Six electrical leads leave a vacuum instrument through a flat duct under its base plate. A pull on any of them outside must not reach the connectors inside. We need 10 clamps a year.

- Duct: 64 mm wide and 7.5 mm high, from the chamber's closed floor to the duct's roof.
- Roof: 4.5 mm of aluminium with two M3 threads, 17 mm each side of the duct's centreline. Nothing may be fixed to the floor.
- Leads: round, braided, 4.5 mm in diameter. Four arrive between the threads and one outside each.
- Room along the duct: 25 mm.
- The clamp must not touch the floor, or it would lift the instrument.
- High vacuum, baked at 120 °C; no trapped air.

With only 7.5 mm of height, the clamp has to hang from the roof and grip the leads against it. I mill it from 6061 flat bar: 62 mm long, 10 mm wide and 7 mm high, which leaves 0.5 mm to the floor and 1 mm at each end.

Six open grooves, 4.5 mm wide and 4.2 mm deep, squeeze each lead by 0.3 mm. The middle four lie 5.6 mm apart, with 1.1 mm ribs between them, and so fit between the screws. Below the grooves 2.8 mm of metal remains.

The two M3 heads are sunk from below, on seats 3.4 mm above the floor. A 3 mm head then ends 0.4 mm clear of it. Open grooves and through holes hold no air.

CAD program (CadQuery, mm):

```python
"""Lead clamp. Presses the six leads against the roof of the duct"""

import cadquery as cq

METRIC = {
    2: (0.4, 2.4, 4.4, 3.8, 1.5),
    2.5: (0.45, 2.9, 6, 4.5, 2),
    3: (0.5, 3.4, 6, 5.5, 2.5),
    4: (0.7, 4.5, 8, 7, 3),
    5: (0.8, 5.5, 9, 8.5, 4),
    6: (1, 6.6, 11, 10, 5),
    8: (1.25, 9, 15, 13, 6),
}
DUCT_H = 7.5
LEAD_D, LEAD_LANES, LEAD_NIP = 4.5, (-26, -8.4, -2.8, 2.8, 8.4, 26), 0.3
CLAMP_W = 10
CLAMP_L = 62
CLAMP_Z = 0.5
CLAMP_SCREW_V = 17
CLAMP_SEAT_Z = 3.4
SIDES = (-1, 1)
CLAMP_SCREWS = [(0, side * CLAMP_SCREW_V) for side in SIDES]

result = (
    cq.Workplane("XY", origin=(0, 0, CLAMP_Z))
    .box(CLAMP_W, CLAMP_L, DUCT_H - CLAMP_Z, centered=(True, True, False))
    .faces(">Z")
    .workplane()
    .pushPoints([(0, lane) for lane in LEAD_LANES])
    .rect(CLAMP_W, LEAD_D)
    .cutBlind(-(LEAD_D - LEAD_NIP))
    .faces("<Z")
    .workplane()
    .pushPoints(CLAMP_SCREWS)
    .cboreHole(METRIC[3][1], METRIC[3][2], CLAMP_SEAT_Z - CLAMP_Z)
)
```
